A wastegate actuator stands beside a turbine housing with 750 C gas inside, and its rubber diaphragm needs shielding from the radiant heat. Your part is clamped between the actuator's can and its bracket. Datum is the can's underside, on its axis.

- Can: 46 mm across, with a 55 mm crimped rim from 24 to 28.5 mm up, where the diaphragm is held. The top is at 48.5 mm.
- Two M5 studs point down, 15 mm either side of the axis. A 6 mm rod passes down the middle and swings 1 degree.
- A hose barb leaves the can along the line of the studs, 38 mm up. Keep it free.
- The hot scroll's centre lies 134 mm square to that line, 34 mm toward the barb's side and about 83 mm below. Seen from above with the barb pointing away from you, it is on the left.

Engine vibration, road spray. 20,000 a year.

The heat comes from one side and from below, so half a cup is enough. I draw a full cup from 1 mm DC01 sheet, trim away the side that faces away from the scroll, and zinc plate it against spray.

The floor lies under the can and shields it from below. It has an 8 mm hole for the rod and two of 5.5 mm for the studs. These are set 15 degrees round from the cup's own middle, so that its highest part faces the scroll. The wall flares out to about 32 mm radius. That leaves an air gap of some 3.5 mm at the crimped rim, so the hot wall doesn't touch it. On the hot side it rises 42 mm, well past the diaphragm's rim. From there the edge slopes down on both sides and passes below the barb. A 2 mm lip turned outward stiffens the top edge.

The model, in FreeCAD:

```python
"""Heat guard. z = 0 is the floor's underside, 1 mm below the can's. The highest part faces -x, and the barb points out at 105 degrees from +x."""

from math import copysign, cos, radians, sin, tan
import FreeCAD as App
import Part
from FreeCAD import Vector

SHEET = 1
Z_CRIMP = 26
GUARD_FOOT, GUARD_R, GUARD_H, GUARD_TURN = 25, 32.5, 43, 15
STUD_Y = 15
STUD_FREE = 5.5
ROD_HOLE = 8


def polar(r, angle):
    return r * cos(radians(angle)), r * sin(radians(angle))


def outline(points):
    """A face in the xz plane through points (x, z) or (x, z, corner radius)."""
    corners = [Vector(p[0], 0, p[1]) for p in points]
    starts, ends, arcs = [], [], []
    for i, (p, corner) in enumerate(zip(points, corners)):
        start, end, arc = corner, corner, None
        if len(p) == 3:
            radius = p[2]
            back = (corners[i - 1] - corner).normalize()
            ahead = (corners[(i + 1) % len(corners)] - corner).normalize()
            half = back.getAngle(ahead) / 2
            start = corner + back * (radius / tan(half))
            end = corner + ahead * (radius / tan(half))
            middle = corner + (back + ahead).normalize() * (radius / sin(half) - radius)
            arc = Part.Arc(start, middle, end).toShape()
        starts.append(start)
        ends.append(end)
        arcs.append(arc)
    edges = []
    for i, arc in enumerate(arcs):
        edges.append(Part.LineSegment(ends[i - 1], starts[i]).toShape())
        if arc:
            edges.append(arc)
    return Part.Face(Part.Wire(edges))


def turned(points):
    """The outline (r, z), revolved about z."""
    return outline(points).revolve(Vector(0, 0, 0), Vector(0, 0, 1), 360)


def shell(points, t):
    """A drawn wall: t thick to the left of the line (r, z, corner radius on that line), revolved about z."""
    ways = [(Vector(*b[:2]) - Vector(*a[:2])).normalize() for a, b in zip(points, points[1:])]
    other = []
    for p, a, b in zip(points, ways[:1] + ways, ways + ways[-1:]):
        q = Vector(*p[:2]) + Vector(-a.y - b.y, a.x + b.x) * (t / (1 + a.dot(b)))
        other.append((q.x, q.y, *(r - copysign(t, a.cross(b).z) for r in p[2:])))
    return turned(points + other[::-1])


GUARD = [(0, 0), (GUARD_FOOT, 0, 4), (GUARD_R - 0.5, Z_CRIMP - 2, 20), (GUARD_R, GUARD_H - SHEET, 1), (GUARD_R + 2, GUARD_H - SHEET)]
GUARD_TRIM = [(40, -1), (16, -1), (9, 4, 8), (-7, 16, 30), (-18.5, 36, 10), (-21.5, GUARD_H + 1), (40, GUARD_H + 1)]  # x, z
GUARD_HOLES = [((0, 0), ROD_HOLE), *[(polar(STUD_Y, GUARD_TURN + a), STUD_FREE) for a in (-90, 90)]]

part = shell(GUARD, SHEET)
part = part.cut(outline(GUARD_TRIM).translated(Vector(0, -40, 0)).extrude(Vector(0, 80, 0)))
for at, d in GUARD_HOLES:
    part = part.cut(Part.makeCylinder(d / 2, 4 * SHEET, Vector(*at, -2 * SHEET)))

result = part
Part.show(result)
```
